Behind the spinning brush of a street sweeper, something must stop grit and small stones from flying out under the rear wall, yet give way to bumps. The wall is a steel plate 618 wide whose lower edge runs 46 above the road. Three M5 screws hold the part to its rear face, 11 above that edge, one in the middle and one 280 to each side, under a clamping bar 22 high. The robot drives forward over rough, wet paving in sun and frost. Yearly need: 200.

The part has to bend every time the robot crosses a bump, so it is plain rubber sheet. EPDM stands sunlight, ozone and frost. At 3 mm it hangs straight against thrown grit but still folds back over an obstacle.

It is 63 high: 22 lie under the clamping bar, and 41 hang below the wall, ending 5 above the road. That gap keeps the edge from wearing on flat ground and lets little through. The width is 608, 5 short of the wall at each side.

Three 5.5 holes match the screws. The outline is flat with corners rounded by 3, so the sheet is cut by laser without a tool. Unlike a front flap it needs no slits, because no litter has to pass it.

The part in FreeCAD (millimetres):

```python
"""Rear skirt. The row of holes is at z = 0, 11 above the wall's lower edge; the face at y = 0 lies on the wall."""

import FreeCAD as App
import Part
from FreeCAD import Vector

PY = Vector(0, 1, 0)
CLEAR = {3: 3.4, 4: 4.5, 5: 5.5, 6: 6.6, 8: 9, 10: 11, 12: 13}  # ISO 273 clearance holes

CHAMBER_X = 306
CHAMBER_LOW = 46
SKIRT_LOW = 5
RUBBER = 3
SKIRT_TOP = CHAMBER_LOW + 22
CROSS_L = 2 * CHAMBER_X - 4
REAR_SKIRT_SCREWS = [-280, 0, 280]


def spacing(screws):
    """The places of a row of screws, from its middle."""
    return [x - (screws[0] + screws[-1]) / 2 for x in screws]


length = CROSS_L
low = SKIRT_LOW - SKIRT_TOP + 11
high = 11
thickness = RUBBER
holes = spacing(REAR_SKIRT_SCREWS)

piece = Part.makeBox(length, thickness, high - low, Vector(-length / 2, -thickness, low))
corners = [e for e in piece.Edges if e.BoundBox.YLength > thickness / 2]
piece = piece.makeFillet(3, corners)
piece = piece.cut([Part.makeCylinder(CLEAR[5] / 2, thickness + 2, Vector(x, -thickness - 1, 0), PY) for x in holes])

result = piece
Part.show(result)
```
